- Job: carry blue light from a small board to a crown-shaped line in a drone's roof.
- Datum: x from the centre line, y forward, z up, in the body's coordinates.
- Roof slot: about 1.4 mm wide. Right half of its centre line (x, y): (0, 70.6), (1.9, 65.6), (6.0, 65.0), (6.9, 71.2), (8.0, 72.3), (9.1, 71.2), (14.4, 38.0). The left half mirrors it. Along the slot the roof's outer face rises from about z 49 in front to 52 at the rear.
- LEDs at (±8.0, 62.0) and (±3.4, 66.5), on a board whose top is at z 43.4.
- Two roof bosses, 3.2 mm across at the board, stand at (±4.8, 57.5). Their shoulders face down at z 46.35.
- Knocks on the roof; no steady load.
- 200,000 a year.

The guide must fill a narrow crooked slot and stay put between roof and board. I mould it in PC, because acrylic would crack more easily in a stroke this thin when the roof is knocked.

The stroke tapers from 1.31 mm at its foot to about 1.2 mm at the roof, which leaves about 0.1 mm on each side in the slot. It stands 0.15 mm proud of the roof, so the line shows from the side too. A 1.1 mm web ties the strokes together and lies 1.8 mm above the board, where it catches light from the board's LEDs.

Two round feet reach down to z 43.45. With the web's top at z 46.3 they fit between board and shoulders with 0.1 mm of play, so the guide needs neither glue nor screws of its own. Holes of 3.5 mm pass the bosses and locate it. Toward the rear the stroke's underside rises. The four LEDs in front would by themselves leave the last 10 mm of each leg dim: light that enters PC through the flat underside climbs within 39° of upright, so in the 7 mm up to the roof it gets at most 6 mm further back, to about y 48, and the line runs on to y 38. So I ask the light board's designer for a strip under each leg, 3 mm wide and reaching back to y 41, with one more blue LED at (±13.6, 43). It shines up through the rising underside, and its light within about 40° of upright reaches the line from y 48 to y 38. The board has neither strips nor rear LEDs yet: until it gets them the last 10 mm of each leg stays dim, and the guide isn't to be made before that.

The part in build123d (millimetres):

```python
"""Crown light guide. The crown's stroke, standing on a web over the blue LEDs."""

import math
from functools import cache
from build123d import *

DRAFT = 1.0
RIB_DRAFT = 0.6
BOSS_D = 3.2
SEAM_Z = 39.0
SPINE = [(96, 7.2, 41.9), (80, 11.5, 47.7), (64, 15.7, 51.5), (48, 18.4, 53.4), (32, 19.0, 53.9),  # y, half width, crown
         (16, 18.5, 53.5), (0, 17.7, 52.7), (-16, 17.2, 51.6), (-32, 16.9, 49.9), (-48, 16.5, 47.2)]
SPINE_R, SPINE_BEVEL = 70.0, 26.0
CROWN = [(0, 70.6), (1.9, 65.6), (6.0, 65.0), (6.9, 71.2), (8.0, 72.3), (9.1, 71.2), (14.4, 38)]
CROWN_W = 1.15
LIGHT_Z = 42.8
LIGHT_T = 0.6
LIGHT_HOLES = [(-4.8, 57.5), (4.8, 57.5)]
GUIDE_Z, GUIDE_T, GUIDE_WEB = 45.2, 1.1, [(11.6, 54.2), (9.9, 65.2)]
GUIDE_RAMP = [(53.4, GUIDE_Z), (35, GUIDE_Z + 5)]  # the stroke's underside rises toward the rear, over the LED that the light board is still to get under each leg


def tan(angle):
    return math.tan(math.radians(angle))


def both(half):
    """A symmetric outline, anticlockwise, from its right half."""
    return [*half, *[(-x, y) for x, y in reversed(half) if x]]


def rounded(points, radii=0):
    """A closed outline with rounded corners."""
    radii = radii if isinstance(radii, list) else [radii] * len(points)
    corners, edges = [], []
    for a, b, c, radius in zip([points[-1], *points], points, [*points[1:], points[0]], radii):
        corner = Vector(b)
        if not radius:
            corners.append([corner])
            continue
        back, ahead = (Vector(a) - corner).normalized(), (Vector(c) - corner).normalized()
        half = math.radians(back.get_angle(ahead)) / 2
        run, middle = radius / math.tan(half), (back + ahead).normalized() * radius * (1 / math.sin(half) - 1)
        corners.append([corner + back * run, corner + middle, corner + ahead * run])
    for this, following in zip(corners, [*corners[1:], corners[0]]):
        if len(this) == 3:
            edges.append(Edge.make_three_point_arc(*this))
        edges.append(Edge.make_line(this[-1], following[0]))
    return Wire(edges)


def stack(*levels):
    """A solid ruled through (outline, z) levels."""
    return Solid.make_loft([outline.moved(Pos(0, 0, z)) for outline, z in levels], ruled=True)


def post(x, y, d, z0, z1, draft=RIB_DRAFT):
    """A round boss or core pin of diameter d at z0, which narrows toward z1."""
    plane, height = Plane((x, y, z0), x_dir=(1, 0, 0), z_dir=(0, 0, math.copysign(1, z1 - z0))), abs(z1 - z0)
    if not draft:
        return Solid.make_cylinder(d / 2, height, plane)
    return Solid.make_cone(d / 2, d / 2 - height * tan(draft), height, plane)


def across_x(points, x0, x1):
    """A side profile (y, z) drawn out along x."""
    return Solid.extrude(Face(Plane.YZ.offset(x0) * (points if isinstance(points, Wire) else rounded(points))), (x1 - x0, 0, 0))


def spine_section(y, half, crown, wall):
    """A crowned roof between two bevels."""
    foot_z, radius = SEAM_Z - 6 - 2 * wall, SPINE_R - wall
    roof = lambda x, r: crown - SPINE_R + math.sqrt(r * r - x * x)
    edge = half - wall * 0.7
    foot = edge + (roof(edge, radius) - foot_z) * tan(SPINE_BEVEL)
    a, b, c, d = [(x, y, z) for x, z in both([(foot, foot_z), (edge, roof(edge, radius))])]
    return Wire([Edge.make_line(a, b), Edge.make_three_point_arc(b, (0, y, crown - wall), c), Edge.make_line(c, d), Edge.make_line(d, a)])


@cache
def spine(wall):
    return Solid.make_loft([spine_section(*row, wall) for row in SPINE])


def crown_line(width):
    """The outline of the crown light's stroke."""
    points = [*[(-x, y) for x, y in reversed(CROWN[1:])], *CROWN]
    with BuildLine() as stroke:
        Line(points[:2])
        ThreePointArc(points[1:4])
        Polyline(points[3:-3])
        ThreePointArc(points[-4:-1])
        Line(points[-2:])
    return stroke.wire().offset_2d(width / 2)


with BuildPart() as guide:
    add(stack((crown_line(CROWN_W + 0.16), GUIDE_Z), (crown_line(CROWN_W - 0.04), 55)))
    add(spine(0).moved(Pos(0, 0, 0.15)), mode=Mode.INTERSECT)
    add(across_x([(GUIDE_RAMP[1][0], GUIDE_Z), *GUIDE_RAMP], -20, 20), mode=Mode.SUBTRACT)
    with BuildSketch(Plane.XY.offset(GUIDE_Z)):
        Polygon(*both(GUIDE_WEB), align=None)
    extrude(amount=GUIDE_T)
    add([post(x, y, BOSS_D + 2.6, GUIDE_Z, LIGHT_Z + LIGHT_T + 0.05, DRAFT) for x, y in LIGHT_HOLES])
    with Locations(*[(x, y, GUIDE_Z) for x, y in LIGHT_HOLES]):
        Cylinder(BOSS_D / 2 + 0.15, 4, mode=Mode.SUBTRACT)

result = guide.part
```
